Design the bearing that joins a gauge's lever to its pivot pin. The lever's back face is the datum.

The lever is 3 mm aluminium with an 8 mm hole, countersunk at 90° to 9.2 mm at the front. The pin is stainless, 4.97 mm across. Its flange faces the lever 0.1 mm in front of it. A torsion spring sits round the bearing from 2.7 to 15.9 mm behind the datum. Its inside diameter is 12 mm and shrinks to 11.7 mm as it winds. A washer behind the bearing keeps the spring on.

A spoke pushes the lever sideways with up to 90 N, as far as 18 mm in front of the datum. The lever's pointer, 161.5 mm out, may lean back by 1 mm at most. Friction spoils the reading. Grease is allowed. We need 3,000 a year.

Length is what keeps the pointer upright. The 5 mm bore bears over 18.9 mm, so 0.03 mm of play lets the pointer lean only 0.26 mm. It also spreads the tilting load into smaller end forces, which lowers friction.

Phosphor bronze runs well on a greased stainless pin. The bush is turned and reamed in one chucking. Behind the lever it is 10.5 mm across and 17 mm long, so it guides the spring without being gripped as the coil closes.

Its front end is a lip, rolled over into the lever's countersink. The lip is hollowed to 6.4 mm, 1.2 mm deep, so that rolling it leaves the running bore alone. It stands 0.1 mm proud and runs on the pin's flange, which keeps the lever itself from rubbing.

The part in CadQuery (millimetres):

```python
"""Pivot bush. z from its shoulder on the lever's back, toward its rear end."""

import cadquery as cq

PLATE = 3
EDGE = 0.3
RIVET_LIP, RIVET_PROUD = 0.6, 0.1
JOURNAL_D = 5
ARBOR_D, ARBOR_L, BUSH_HOLE, LIP_BORE, LIP_DEPTH = 10.5, 17, 8, 6.4, 1.2  # a hollow lip, rolled over in the lever


def turned(*profile):
    """A solid about z from its corners (diameter, z)."""
    points = [(0, profile[0][1]), *[(d / 2, z) for d, z in profile], (0, profile[-1][1])]
    return cq.Workplane("XZ").polyline(points).close().revolve(360, (0, 0, 0), (0, 1, 0))


def rivet(hole):
    """A shank under a shoulder at z = 0, upset to fill the plate's hole and countersink."""
    head = hole + 2 * RIVET_LIP
    return [(head, -PLATE - RIVET_PROUD), (head, -PLATE), (hole, RIVET_LIP - PLATE), (hole, 0)]


def end(d, z):
    """A chamfered top end."""
    return [(d, z - EDGE), (d - 2 * EDGE, z)]


lip_z = -PLATE - RIVET_PROUD
bush = (
    turned(*rivet(BUSH_HOLE), (ARBOR_D, 0), *end(ARBOR_D, ARBOR_L))
    .cut(turned((LIP_BORE + 2 * RIVET_LIP, lip_z), (LIP_BORE, lip_z + RIVET_LIP), (LIP_BORE, lip_z + LIP_DEPTH)))
    .faces(">Z")
    .workplane()
    .hole(JOURNAL_D)
)

result = bush
```
